At each end of a servo rotor's core, 82 mm across, a ring clamps the sheets on a 50.06 mm shaft seat and offers metal that can be drilled away to balance the rotor. The rotor weighs 5.6 kg and must meet grade G2.5 at 3000 rpm, which allows 44 g mm, and it may run 100 K above room temperature. The bearings stand 6 mm in front of the core and 5 mm behind it, the front ring turns inside a fixed 78 mm bore, and magnets sit on the core's rim just outside; 20,000 rings a year.

Non-magnetic 304 keeps the ring from drawing flux out of the ends of the core. It is stamped from 4 mm strip, and only its bore is then machined, since only the bore needs a close fit.

The outside is 76 mm, which leaves 1 mm all round in the fixed bore and keeps the ring below the magnets. Between bore and rim lie 13 mm of metal. A hole 6 mm wide and 3 deep, drilled midway with a flat-ended cutter, removes 0.67 g at 31.5 mm, or 21 g mm: half the permitted unbalance, so the steps are fine enough. An ordinary drill won't do: its point is 1.8 mm long, and would break through the last 1 mm into the sheets.

The bore is 50 mm, 0.06 mm tight on the shaft. Stainless steel grows more than the shaft, by about 0.03 mm at 100 K, and the ring still grips. A 0.4 mm chamfer on one side leads it on.

The model, in CadQuery:

```python
"""Balance ring. Clamps the stack, and is drilled on the balancing machine: a flat-bottomed hole of 6 x 3 takes off 21 g mm, a row of them 100."""

import cadquery as cq

CORE_SEAT_D = 50
RING_OD, RING_T = 76, 4  # below the magnets, and inside the fixed 78 mm bore


def section(*points):
    """A half section to revolve about Z, through (diameter, z) corners."""
    return cq.Workplane("XZ").polyline([(d / 2, z) for d, z in points]).close()


RING_BORE = [(CORE_SEAT_D + 0.8, 0), (CORE_SEAT_D, 0.4), (CORE_SEAT_D, RING_T)]

# the holes differ from rotor to rotor and are left out
ring = section(*RING_BORE, (RING_OD, RING_T), (RING_OD, 0)).revolve(360, (0, 0), (0, 1))

result = ring
```
